A field robot's computer and power converters need a common base that can be loaded on the bench and then set on two deck rails. The rails' slots run at y ±115 mm from the robot's middle and take M5 screws. Feet of a tower stand on the same rails beyond x -137.5 and 131.5, outside y ±99.

M3 screws from below hold the computer at (-97 ±44, -14 ±42), a USB hub at (-62, -89) and (78, -89), two converters at (94, -56), (150, -16), (94, 16) and (150, 56), and four posts for a router at x -155 and 60, y ±74. Leads come up at (35, 20) through a grommet with a 14 mm seat. Screws that hold the rails, at x ±79, must stay within reach of a key. The load is 1.6 kg, three times that on rough ground, in dust and drizzle; 200 a year.

Everything to be held lies in one plane and is screwed from below, so a flat plate is enough, with no bends.

Laser-cut 5052-H32, 1.9 mm thick, resists weather and is light. Taken as a beam across the 230 mm between the rails, about 263 mm wide, it sees some 17 MPa under 47 N at its middle, and sags about 1 mm.

The outline follows the tower's feet. Between them the plate widens to y ±129 and rests on both rails, with M5 screws at x ±110. Towards the ends it narrows to y ±97, 2 mm clear of the feet, and runs on from x -182 to 162 under the computer and converters.

Holes of 6 mm over the rail screws at x ±79 let a key through with the tray still loaded. The edges are chamfered by 0.3 mm on both faces before the powder coat, because hands reach in here; the model leaves the chamfer out.

The model, in build123d:

```python
"""Tray."""

from functools import cache
from build123d import *

SHEET = 1.9
CROSS_X = 120
RAIL_BOLT_X = (-41, 41)  # the rails' screws, from x ±CROSS_X
RAIL_Y = 115
TOWER_X = -3
FOOT_X = (134.5, 192)
FOOT_IN = 99
TRAY_SCREW_X = (-110, 110)
KEY_WAY_D = 6  # over each rail screw that the tray covers, so that rails, tray and tower lift off as one
POSTS = [(x, y) for x in (-155, 60) for y in (-74, 74)]
COMPUTER_AT = (-97, -14)
COMPUTER_HOLES = [(x, y) for x in (-44, 44) for y in (-42, 42)]
HUB_AT = (8, -94)
HUB_HOLES = [(-70, 5), (70, 5)]
CONVERTERS_AT = [(122, -36), (122, 36)]
CONVERTER_HOLES = [(-28, -20), (28, 20)]
CLEAR = {2.5: 2.9, 3: 3.4, 4: 4.5, 5: 5.5, 6: 6.6}
BASE = (Align.CENTER, Align.CENTER, Align.MIN)
HANG = (Align.CENTER, Align.CENTER, Align.MAX)
ARC = "arc"


def outline(points, plane=Plane.XY):
    """A sketch through (x, y), (x, y, corner radius) or (x, y, ARC), the middle point of an arc."""
    if sum(a[0] * b[1] - a[1] * b[0] for a, b in zip(points, points[1:] + points[:1])) < 0:
        points = points[::-1]
    with BuildSketch(plane) as sketch:
        with BuildLine():
            for a, b, c in zip(points, points[1:] + points[:1], points[2:] + points[:2]):
                if b[2:] == (ARC,):
                    ThreePointArc(a[:2], b[:2], c[:2])
                elif a[2:] != (ARC,):
                    Line(a[:2], b[:2])
        make_face()
        for radius in sorted({p[2] for p in points if p[2:] not in ((), (0,), (ARC,))}):
            fillet([v for v in sketch.vertices() if any(p[2:] == (radius,) and (Vector(v) - Vector(*p[:2])).length < 1e-4 for p in points)], radius)
    return sketch.sketch


def both_sides(half):
    return half + [(p[0], -p[1], *p[2:]) for p in reversed(half)]


def pad(plane, points, height, mode=Mode.ADD):
    extrude(outline(points, plane), height, dir=plane.z_dir, mode=mode)


def pins(plane, points, d, height, mode=Mode.ADD):
    with Locations(*[plane.location * Pos(*p) for p in points]):
        Cylinder(d / 2, abs(height), align=BASE if height > 0 else HANG, mode=mode)


def holes(plane, points, d, depth):
    pins(plane, points, d, depth, Mode.SUBTRACT)


def shifted(points, at):
    return [(at[0] + p[0], at[1] + p[1]) for p in points]


RAIL_BOLTS_X = [end * (CROSS_X + x) for end in (-1, 1) for x in RAIL_BOLT_X]
TRAY_UNITS = shifted(COMPUTER_HOLES, COMPUTER_AT) + shifted(HUB_HOLES, HUB_AT) + [p for at in CONVERTERS_AT for p in shifted(CONVERTER_HOLES, at)]
TRAY_SCREWS = [(x, y) for x in TRAY_SCREW_X for y in (-RAIL_Y, RAIL_Y)]
TRAY_HOLE = (35, 20)


@cache
def make_tray():
    with BuildPart() as tray:
        inner, wing = FOOT_IN - 2, FOOT_X[0] - 3
        pad(Plane.XY, both_sides([(-182, inner, 5), (TOWER_X - wing, inner, 3), (TOWER_X - wing, 129, 3), (TOWER_X + wing, 129, 3), (TOWER_X + wing, inner, 3), (162, inner, 5)]), SHEET)
        holes(Plane.XY, TRAY_SCREWS, CLEAR[5], SHEET)
        holes(Plane.XY, [(x, y) for x in RAIL_BOLTS_X if abs(x) < wing for y in (-RAIL_Y, RAIL_Y)], KEY_WAY_D, SHEET)
        holes(Plane.XY, TRAY_UNITS + POSTS, CLEAR[3], SHEET)
        holes(Plane.XY, [TRAY_HOLE], 14, SHEET)
    return tray.part


result = make_tray()
```
